Needed: a closure for a hand hole in the back of a hollow steel beam, where two cable bundles go in.

- Datum: centre of the hand hole, which is 140 mm high and 80 mm wide with 30 mm corner radii.
- Four M6 threads in the beam's wall, at 74 mm up and down and 39 mm to each side.
- A split rubber grommet grips the bundles at the centre. It fits a 40 mm hole in a 3 mm wall.
- Room: the beam's flat back reaches 88 mm up and down; a cable tray begins 53 mm to one side, and the beam ends 57 mm to the other.
- Load: the tug of the cables as the beam travels.
- Metal dust outside. Removed for wiring work. 40 a year.

This is a flat lid with one hole, so I laser-cut it from S235 sheet and powder-coat it. The grommet's groove sets the thickness at 3 mm, and its seat is a plain 40 mm hole in the middle; the hole squeezes the split grommet shut on the cables.

The outline is 170 x 100 mm. It laps the hand hole by 15 mm above and below and 10 mm at the sides, enough to keep dust out without a gasket, and it stays 3 mm clear of the tray. The screws sit in the corners that the hole's 30 mm radii leave solid, so the lid needn't grow to reach them. Their 6.6 mm holes are centred 11 mm from the edges, and 12 mm corner radii follow round them.

CAD program (build123d, mm):

```python
"""Entry plate. Shuts the hand hole round the cables. x points up, and z = 0 lies on the beam's back."""

import math
from itertools import pairwise
from build123d import *

X, Y, Z = Vector(1, 0, 0), Vector(0, 1, 0), Vector(0, 0, 1)
CUT = Mode.SUBTRACT


def frame(origin, z, x=None):
    """A place whose z axis points along z."""
    return Location(Plane(origin, x_dir=x or (Y if abs(z.X) > 0.9 else X), z_dir=z))


def spots(way, xs, ys, zs):
    """A grid of places on a face that looks along way."""
    xs, ys, zs = ([v] if isinstance(v, (int, float)) else v for v in (xs, ys, zs))
    return [frame((x, y, z), way) for x in xs for y in ys for z in zs]


def row(count, pitch, middle=0):
    return [middle + (k - (count - 1) / 2) * pitch for k in range(count)]


def within(frames, places):
    return [f * p for f in frames for p in places]


def raised(places, height):
    return within(places, [Pos(0, 0, height)])


CLEAR = {3: 3.4, 4: 4.5, 5: 5.5, 6: 6.6, 8: 9, 10: 11, 12: 13.5, 16: 17.5, 24: 26}
CAP_HEAD = {3: 5.5, 4: 7, 5: 8.5, 6: 10, 8: 13, 10: 16, 12: 18, 16: 24}
CORNER_R = 12
GROMMET_D = 40
BEAM_LID = (170, 100)
BEAM_LID_T = 3
BEAM_LID_HOLES = spots(Z, row(2, 148), row(2, 78), 0)


def rod(d, z0, z1, at=(Pos(),), mode=Mode.ADD):
    """A cylinder on the z axis of each place."""
    with Locations(*raised(at, (z0 + z1) / 2)):
        Cylinder(d / 2, abs(z1 - z0), mode=mode)


def prism(outline, z0, z1, plane=Plane.XY, radius=0, mode=Mode.ADD):
    """A polygon, its corners rounded, extruded between two heights over the plane."""
    if sum(a[0] * b[1] - a[1] * b[0] for a, b in pairwise([*outline, outline[0]])) < 0:
        outline = outline[::-1]
    with BuildSketch(plane.offset(z0)) as sketch:
        Polygon(*outline, align=None)
        if radius:
            fillet(sketch.vertices(), radius)
    extrude(sketch.sketch, z1 - z0, dir=plane.z_dir, mode=mode)


def oblong(w, h, x=0, y=0):
    return [(x - w / 2, y - h / 2), (x + w / 2, y - h / 2), (x + w / 2, y + h / 2), (x - w / 2, y + h / 2)]


def counterbore(d):
    return math.ceil(CAP_HEAD[d] + 0.5)


def screw_holes(at, d, thickness, grip=None):
    """Clearance holes through a wall that lies on these places, counterbored down to grip."""
    rod(CLEAR[d], 0, thickness, at, CUT)
    if grip:
        rod(counterbore(d), grip, thickness, at, CUT)


def make_beam_lid():
    with BuildPart() as part:
        prism(oblong(*BEAM_LID), 0, BEAM_LID_T, radius=CORNER_R)
        screw_holes(BEAM_LID_HOLES, 6, BEAM_LID_T)
    return part.part


with BuildPart() as part:
    add(make_beam_lid())
    rod(GROMMET_D, 0, BEAM_LID_T, mode=CUT)

result = part.part
```
